A micro servo under a robotic bird's neck turns a hollow spindle that carries the head. This part joins the two and limits the turn. Datum: the axis at the neck's root, z up, x forward, in mm.

- Spindle: ends at z -9, 10 diameter, 6 bore, with a flat 4.6 behind the axis from z -9 to -1.
- Bearing from z 0 up; touch only its inner ring, 11.6 across. The shield round that ring lies 0.3 deeper, out to 13.6. A second bearing, at the top of the neck, carries the head's weight.
- Servo horn: top at z -19, hub 7.2 diameter, one arm 4.4 wide and 1.5 thick reaching 12 to the rear. It must carry no thrust.
- Two leads, together under 6 across, come down the spindle and must get out to the rear.
- Fixed housing, z -9 to 0, slipped over this part from below: opening 21 wide, reaching 15.5 to the rear, and widened to radius 12.5 over ±95° from the front. The turn must end at ±75°.
- Torque: 0.18 N m from the servo, 0.45 N m against the stop.

Up to 70 °C inside. Ten a year.

The stop settles the front of the part. A housing open to ±95° and a turn of ±75° leave a lug of ±20°. It is 6 mm high and reaches radius 12 from a 19 mm sleeve. The housing meets it between radius 10.5 and 12, so at 0.45 N m it takes about 0.45 / 0.0113 = 40 N over a root of some 40 mm², or 1 MPa.

A D-shaped bore fits the spindle's flat, and an M3 set screw in a brass insert presses on that flat from the rear. Below, a pocket shaped like the horn takes the servo's torque. It is 0.45 mm deeper than the horn needs, so thrust never goes into the servo: an upward pull goes to the bearing through a 12 mm nose, and the head's weight to the bearing at the top of the neck.

Between spindle and horn a 5 mm wide window opens to the rear for the leads. I print it solid in ASA, upright, so that the bore comes out round; one piece then does the jobs of coupling, stop and cable exit.

The part in build123d (millimetres):

```python
"""Coupler."""

import math
from build123d import *

CUT, KEEP = Mode.SUBTRACT, Mode.INTERSECT
PLAY = 0.3  # by which the pocket is wider than the servo's horn
INSERT_D = 4
BEARING_BORE = 10
SPINDLE_BORE = 6
SPINDLE_Z = (-9, 130)
SPINDLE_FLAT = 4.6
FLAT_L = (8, 14)
JOURNAL_D = BEARING_BORE + 0.01
COLLAR_OD, COLLAR_NOSE, SET_SCREW_Z = 19, 12, (-5, 122)  # sleeve, its nose, and the set screws at the spindle's lower and upper ends
SPIGOT_H = 9
PAN_SERVO_Z = -34
STOP_LUG = 20
HORN_TOP = 15
HORN_REACH = 12
HORN_HUB = 7.2
HORN_ARM = 4.4


def block(x, y, z, mode=Mode.ADD):
    """A box between two limits on each axis; a single number is a width about zero."""
    spans = [sorted(v) if isinstance(v, (tuple, list)) else (-v / 2, v / 2) for v in (x, y, z)]
    with Locations(tuple((a + b) / 2 for a, b in spans)):
        Box(*(b - a for a, b in spans), mode=mode)


def rounds(d, z0, z1, at=((0, 0),), mode=Mode.ADD):
    with Locations(*[(x, y, (z0 + z1) / 2) for x, y in at]):
        Cylinder(d / 2, abs(z1 - z0), mode=mode)


def slab(x, y, z):
    """A plain solid between limits, for trimming."""
    return Solid.make_box(x[1] - x[0], y[1] - y[0], z[1] - z[0], Plane((x[0], y[0], z[0])))


def facing(at, way, x=None):
    """A place whose z points the given way."""
    return Location(Plane(at, x, way) if x else Plane(at, z_dir=way))


ALL = (-400, 400)


def rearward(radius, z):
    return facing((-radius, 0, z), (-1, 0, 0))


def spindle_socket(mouth, end, flat_from, screw_z):
    """The D-shaped bore for an end of the spindle, and the hole for its set screw."""
    bore = JOURNAL_D + 0.25
    rounds(bore, mouth, flat_from, mode=CUT)
    add(Solid.make_cylinder(bore / 2, abs(end - flat_from), Plane((0, 0, min(end, flat_from)))) & slab((-SPINDLE_FLAT - 0.15, ALL[1]), ALL, ALL), mode=CUT)
    with Locations(rearward(COLLAR_OD / 2, screw_z)):
        rounds(INSERT_D, -6, 1, mode=CUT)


def horn_recess(end_play=0):
    """In the servo's coordinates: the shaped seat of its horn."""
    floor = HORN_TOP + end_play
    rounds(HORN_HUB + PLAY, HORN_TOP - 4, floor, mode=CUT)
    rounds(5, floor, floor + 1.3, mode=CUT)
    block((HORN_ARM / 2 - HORN_REACH, 0), HORN_ARM + PLAY, (HORN_TOP - 4, floor), CUT)
    rounds(HORN_ARM + PLAY, HORN_TOP - 4, floor, [(HORN_ARM / 2 - HORN_REACH, 0)], CUT)


def sector(radius, half_angle):
    with BuildSketch() as fan:
        Circle(radius)
        x, y = 3 * radius * math.cos(math.radians(half_angle)), 3 * radius * math.sin(math.radians(half_angle))
        Polygon((0, 0), (x, -y), (4 * radius, 0), (x, y), align=None, mode=KEEP)
    return fan.sketch


low, bottom = SPINDLE_Z[0], PAN_SERVO_Z + HORN_TOP - 2.4
with BuildPart() as coupler:
    rounds(COLLAR_OD, bottom, -0.6)
    rounds(COLLAR_NOSE, -0.6, 0)
    block((-HORN_REACH - 2, 0), HORN_ARM + 4, (bottom, bottom + 4.4))
    extrude(Pos(0, 0, -SPIGOT_H + 1) * sector(COLLAR_OD / 2 + 2.5, STOP_LUG), amount=6)  # stop lug
    spindle_socket(0, low, low + FLAT_L[0] - 0.4, SET_SCREW_Z[0])
    rounds(SPINDLE_BORE, bottom, low, mode=CUT)
    block((-COLLAR_OD, 0), SPINDLE_BORE - 1, (low - 8, low - 1.4), CUT)  # the leads leave at the rear, where they have room to swing
    with Locations((0, 0, PAN_SERVO_Z)):
        horn_recess(0.45)  # the bearings take all thrust

result = coupler.part
```
